The drone needs a nose that keeps rain and spray off its front electronics. x is left, y aft, z from the floor.

Inside are a cross member (y -463 to -386, z 534 to 602) and an electronics case (x ±50, y -522 to -418, up to z = 650). A radar stands on the case at y = -490 and comes through the top with a neck 74 mm across. It goes on after the cover, and its collar, 132 mm across, roofs the gap round the neck. Satellite antennas screw down with M8 studs at (±217, -415), onto seats at z = 610.7, and can hold the cover. Rod antennas hang from the member at (±146, -420). The battery's and the tank's leads come up to the member from below, within |x| = 41 and y = -453 to -422.

Below z = 610 the arms, their hinges and the legs' sockets need the room outside |x| = 164 behind y = -456. The arms' latches, between z = 537 and 594, also need the room outside |x| = 196 behind y = -480. Outside |x| = 227 the hinges need that room too, at every height below z = 610. A ranging sensor (0.26 kg, foot 66 × 60) looks out from the right cheek, 56° to the right of straight ahead. A camera housing (foot 88 × 88) hangs under the chin. Both need a lead through the wall. The cover slides on from ahead and lives in full sun. 20,000 a year.

Sun and spray suggest ASA, which keeps its colour and toughness outdoors without paint. The shell is moulded with a 2.4 mm wall. Edges have a radius of 7 mm outside and 4.6 mm inside, so the thickness holds round every corner.

It is built from flat facets: the sensor and the camera housing each get a plane to sit on, with two 4 mm screw holes and an 8 mm hole for the lead. The back is open. That lets the cover slide over the cross member from ahead, and lets the mould's core draw out the same way.

Two wings reach out over the member. Behind y = -456 their sides are cut away for the arms, and only the roof stays. Beyond 196 mm from the middle the cut goes through the wings' front wall as well. The antennas' studs pass through 9 mm holes in that roof and hold it down, so the cover needs no screws of its own. Slots 14 mm wide pass the rod antennas, and a notch 90 mm wide in the floor passes the leads.

The radar's opening is 80 mm, 3 mm clear of its neck all round. It faces up, across the mould's draw, and costs one slide.

The part in CadQuery (millimetres):

```python
"""Nose cover."""

from math import atan2, cos, degrees, radians, sin, tan
import cadquery as cq

SLOPE, BEAM_LEVEL = 17.5, 431               # the side beams fall to the rear
DRAFT = 1
CLEAR = {3: 3.4, 4: 4.5, 5: 5.5, 6: 6.6, 8: 9, 10: 11}
UP = (0, 0, 1)
LEFT = (1, 0, 0)
FRAME = cq.Plane.XY(origin=(0, 0, BEAM_LEVEL)).rotated((-SLOPE, 0, 0))   # y runs along the beams


def polar(r, angle, x=0, y=0):
    return x + r * cos(radians(angle)), y + r * sin(radians(angle))


def bar(a, b, width):
    """The corners of a strip from a to b."""
    angle = degrees(atan2(b[1] - a[1], b[0] - a[0]))
    return [polar(width / 2, angle + turn, *p) for p, turn in ((a, -90), (b, -90), (b, 90), (a, 90))]


def pocket(z0, z1, x0, x1, y0, y1):
    """A rectangular pocket from y0 forward to y1, narrowing toward y1."""
    return (
        cq.Workplane("XZ", origin=(0, y0, 0))
        .center((x0 + x1) / 2, (z0 + z1) / 2)
        .rect(abs(x1 - x0), z1 - z0)
        .extrude(y0 - y1, taper=DRAFT)
    )


def beyond(origin, normal):
    """A large block on the far side of a plane."""
    return cq.Workplane(cq.Plane(origin=origin, normal=normal)).rect(6000, 6000).extrude(3000)


def faceted(facets, inside, radius, wall=0):
    """A block cut by facets (three points each, mirrored in x), with all edges rounded; with wall, the room in it."""
    block = cq.Workplane("XY", origin=inside).box(2000, 2000, 2000)
    for facet in facets:
        a, b, c = (cq.Vector(p) for p in facet)
        normal = (b - a).cross(c - a).normalized()
        normal *= 1 if normal.dot(a - cq.Vector(inside)) > 0 else -1
        origin = a - normal * radius
        for s in (1, -1) if abs(normal.x) > 1e-6 else (1,):
            block = block.cut(beyond((s * origin.x, origin.y, origin.z), (s * normal.x, normal.y, normal.z)))
    shells = block.solids().shell(radius - wall).val().Shells()
    outer = max(shells, key=lambda shell: shell.BoundingBox().DiagonalLength)
    return cq.Workplane(obj=cq.Solid.makeSolid(outer))


RTK_AT = (217, -415)
FRONT_ROD = (146, -420)
BEAK, CHIN, BROW, CROWN, CHEEK, JAW = (42, -604, 587), (62, -548, 494), (84, -545, 681), (85, -412, 683), (135, -470, 631), (121, -487, 503)   # the top rises to the rear
WING_Z = 612.2
NOSE_WALL, NOSE_EDGE, NOSE_RIM = 2.4, 7, -417           # the rim is measured along the beams
RADAR_Y = -490


def level(a, b):
    """A facet that runs straight across, through two points."""
    return a, (a[0] - 10, *a[1:]), b


NOSE_BACK = level((0, -340, 0), (0, -340, 1))
NOSE_FACETS = [level(BEAK, BROW), level(BROW, CROWN), level(BEAK, CHIN), level(CHIN, (62, -430, 474)), (BROW, CROWN, CHEEK), (BEAK, BROW, JAW), (CHIN, JAW, (132, -420, 492)),
               (CHEEK, JAW, (142, -400, 630)), NOSE_BACK]
WING_FRONT, WING_UNDER = ((135, -474, 630), (122, -484, 503), (225, -470, 604)), ((122, -484, 504), (225, -470, 523), (122, -400, 500))
WING_FACETS = [level((0, -470, WING_Z), (0, -380, WING_Z + 2)), WING_FRONT, ((222, -470, 600), (222, -470, 520), (246, -392, 600)), WING_UNDER,
               level((0, -500, 512), (0, -400, 508)), level((0, -345, 0), (0, -345, 1))]
SLOPE_FACETS = [((135, -472, 631), (135, -400, 633), (195, -472, 610)), ((135, -473, 630), (122, -483, 503), (225, -469, 604)), level((0, -470, 640), (0, -400, 642)),
                ((215, -470, 600), (215, -470, 520), (218, -400, 600)), level((0, -500, 570), (0, -400, 568)), level((0, -350, 0), (0, -350, 1))]
CHIN_FRAME = cq.Plane(origin=(0, -500, CHIN[2] - 48 * 20 / 118), xDir=LEFT, normal=(0, 20, 118))   # the facet under the chin, z inward
CHIN_SCREWS = [(18, 6), (-18, 6)]


def cheek_frame():
    """On the right cheek; z outward, x level."""
    a, b, c = (cq.Vector(-p[0], p[1], p[2]) for p in (BEAK, BROW, JAW))
    normal = (b - a).cross(c - a).normalized()
    normal *= -1 if normal.y > 0 else 1
    return cq.Plane(origin=a * 0.14 + b * 0.46 + c * 0.4, xDir=cq.Vector(UP).cross(normal).normalized(), normal=normal)


HOOD_SCREWS = [(0, 15), (0, -15)]


def nose_body(wall=0):
    """The beak between two wings, with a sunk channel along each edge of the brow."""
    inside = (0, -470, 580)
    body = (
        faceted(NOSE_FACETS, inside, NOSE_EDGE, wall)
        .union(faceted(WING_FACETS, (0, -430, 570), NOSE_EDGE, wall))
        .union(faceted(SLOPE_FACETS, (0, -430, 600), NOSE_EDGE, wall))
    )
    core = faceted(NOSE_FACETS, inside, NOSE_EDGE, wall + 3.5)
    for k in (1, -1):
        channel = (
            cq.Workplane("ZX", origin=(0, -620, 0))
            .polyline(bar((597 - wall, k * 55), (673 + wall, k * 88), 10 + 3 * wall))
            .close()
            .extrude(120, taper=DRAFT)
        )
        body = body.cut(channel.cut(core))
    return body


def make_nose_cover():
    """Slides over the front cross member from ahead."""
    cover = (
        nose_body()
        .cut(nose_body(NOSE_WALL))
        .cut(beyond(FRAME.toWorldCoords((0, NOSE_RIM, 0)), FRAME.yDir))
        .cut(beyond((0, -386, 610), (0, 7, 2)))
    )
    for k in (1, -1):
        cover = (
            cover
            .cut(pocket(450, 610.8, k * 164, k * 270, -370, -456))
            .cut(pocket(530, 606.4, k * 196, k * 270, -370, -480))
            .cut(pocket(450, 525, k * (FRONT_ROD[0] - 8), k * (FRONT_ROD[0] + 8), -370, -430))
        )
    cover = cover.cut(pocket(450, 500, -46, 46, -370, -456))
    radar = cq.Solid.makeCone(40, 40 - 35 * tan(radians(DRAFT)), 35, cq.Vector(0, RADAR_Y, 695), cq.Vector(0, 0, -1))
    cover = cover.cut(cq.Workplane(obj=radar))

    hood_holes = cq.Workplane(cheek_frame()).pushPoints(HOOD_SCREWS).circle(4 / 2).moveTo(16, 0).circle(8 / 2).extrude(-5)
    chin_holes = cq.Workplane(CHIN_FRAME).pushPoints(CHIN_SCREWS).circle(4 / 2).moveTo(0, 10).circle(8 / 2).extrude(5)
    rtk_holes = (
        cq.Workplane("XY", origin=(0, 0, WING_Z + 3))
        .pushPoints([RTK_AT, (-RTK_AT[0], RTK_AT[1])])
        .circle(CLEAR[8] / 2)
        .extrude(-6)
    )
    return cover.cut(hood_holes).cut(chin_holes).cut(rtk_holes)


result = make_nose_cover()
```
